A crawler's track is tensioned by an M20 rod that pushes the front idler ahead. The rod's nut, 30 mm across flats, leans back against this part, which stands across the steel track frame. Heights count from the rod's axis.

- Load: 8 kN along the rod when a stone enters the track, and a changing load at every turn.
- It spans 96 mm between two upright 5 mm frame plates; a cross plate closes the frame 77.5 mm above the rod.
- The outer frame plate has an 80 mm spanner hole, centred 15.5 mm above the rod and 3 mm behind this part's middle, so nothing can be fastened to it along that stretch.
- Rollers of 110 mm diameter turn 65 mm ahead of and behind its middle, with their axes 75 mm below the rod.
- The rod must slide through freely.
- It works in wet grit. Ten a year.

The difficulty is the spanner hole, which takes the weld away just where the load comes in. It leaves 22 mm of seam above. A plate that stopped at the hole's lower edge would hang on those 22 mm alone on its outer side. So the plate reaches down between the two rollers to 70.5 mm below the rod, which adds 46 mm of seam under the hole. It can't get much thicker there, with 4 mm left to each roller.

The blank is 96 × 148 mm, laser cut from 12 mm S235, with a 22 mm hole for the rod. Taken as a beam across the frame, it sees 8,000 × 96 / 4 = 192 N m. On the 126 mm beside the hole, at 12 mm thickness, that is about 63 MPa if the whole height shares the load.

It is small enough to be tumbled, so its edges need no handwork before welding.

The model, in CadQuery:

```python
"""Thrust plate."""

import cadquery as cq

CLEAR = {3: 3.4, 4: 4.5, 5: 5.5, 6: 6.6, 8: 9, 10: 11, 12: 13.5, 20: 22}  # ISO 273 medium
TRACK_R = 172.5
AXLE_Z = TRACK_R
FRAME_GAP = 96
WEB_Z1 = 250
ROD_Z = AXLE_Z
THRUST_T = 12
THRUST_Z0 = 102  # the thrust plate reaches down between two rollers, so that 46 mm of its outer seam lie under the spanner hole


thickness = THRUST_T
foot = THRUST_Z0

plate = (
    cq.Workplane("XY")
    .center(0, (foot + WEB_Z1) / 2 - ROD_Z)
    .rect(FRAME_GAP, WEB_Z1 - foot)
    .extrude(thickness)
    .cut(cq.Workplane("XY").circle(CLEAR[20] / 2).extrude(thickness))
)

result = plate
```
